- Connects an air piston to the crosshead of a gripper; 500 a year.
- Measured from the lower end, which stands on the piston's floor:
  - an M3 countersunk screw enters 5.1 mm from below;
  - a 2.5 mm pin, which must sit tight, crosses at 28.75 mm;
  - the crosshead's socket, 5.05 mm wide, ends at 31.35 mm.
- The piston's pilot and the guide bush are both 5.00 mm.
- It slides 12.7 mm through a rubber lip seal, and is first pushed down through that seal from its heel side.
- An O-ring in the piston seals on it.
- Force at 8 bar: 251 N pushing, 236 N pulling.
- Air is filtered but unoiled.

The surface matters more than the strength here, since a lip seal and an O-ring both run or rest on it with no oil in the air. Stainless 303 turns and taps cleanly, and the shank is ground centreless to 4.95 mm, leaving 0.05 mm in the bush.

The lower end tapers at 15° over 1.2 mm to 4.3 mm, so it opens the seal's lip instead of cutting it. That end is tapped M3 for 6.5 mm, deeper than the screw reaches.

The cross hole is 2.48 mm, which grips the 2.5 mm pin. About 7.5 mm² is left there, so 251 N gives 33 MPa. At 31.25 mm long the rod stops 0.1 mm short of the socket's end, and the pin carries the force.

The part in CadQuery (millimetres):

```python
"""Rod."""

import math
import cadquery as cq

BODY_H = 57.15
TAP_LEAD = 0.2  # a small tapped hole's mouth, over its thread
SLOT_DEPTH = 22
SLOT_FLOOR = BODY_H - SLOT_DEPTH
DRILL_POINT = 140
BUSH_FLANGE = 0.8
M3 = (3, 0.5, 2.5)
SOCKET_DEPTH = 5.3
ROD_D, ROD_PLAY, ROD_CHAMFER = 5, 0.05, 0.2
ROD_LEAD, ROD_LEAD_ANGLE = 1.2, 15
ROD_TAP, ROD_DRILL = 6.5, 8
ROD_END, ROD_PIN_Z = SOCKET_DEPTH - 0.1, 2.7  # above the crosshead's underside
ROD_PIN_D = 2.5
ROD_PIN_PRESS = 0.02
PISTON_LOW = 7  # its underside at the closed stop
PISTON_FLOOR = 2.9
CLOSED_Z = SLOT_FLOOR + BUSH_FLANGE
ROD_L = CLOSED_Z + ROD_END - PISTON_LOW - PISTON_FLOOR


def point_length(d):
    return d / 2 / math.tan(math.radians(DRILL_POINT / 2))


def blind_hole(d, depth, drill, drilled, mouth):
    """A tapped hole that runs up from z = 0, with its drilled end and its lead-in."""
    lead = (mouth - d) / 2
    outline = [
        (0, 0),
        (mouth / 2, 0),
        (d / 2, lead),
        (d / 2, depth),
        (drill / 2, depth),
        (drill / 2, drilled),
        (0, drilled + point_length(drill)),
    ]
    return turned(outline)


def turned(outline):
    """A solid of revolution about z, from (radius, z) corners."""
    return cq.Workplane("XZ").polyline(outline).close().revolve(360, (0, 0, 0), (0, 1, 0))


ROD_TIP = ROD_D - ROD_PLAY - 2 * ROD_LEAD * math.tan(math.radians(ROD_LEAD_ANGLE))

r = (ROD_D - ROD_PLAY) / 2
screw_hole = blind_hole(M3[0], ROD_TAP, M3[2], ROD_DRILL, mouth=M3[0] + TAP_LEAD)
pin_hole = (
    cq.Workplane("YZ", origin=(-ROD_D, 0, ROD_L - ROD_END + ROD_PIN_Z))
    .circle((ROD_PIN_D - ROD_PIN_PRESS) / 2)
    .extrude(2 * ROD_D)
)
rod = turned(
    [
        (0, 0),
        (ROD_TIP / 2, 0),
        (r, ROD_LEAD),
        (r, ROD_L - ROD_CHAMFER),
        (r - ROD_CHAMFER, ROD_L),
        (0, ROD_L),
    ]
)

result = rod.cut(screw_hole).cut(pin_hole)
```
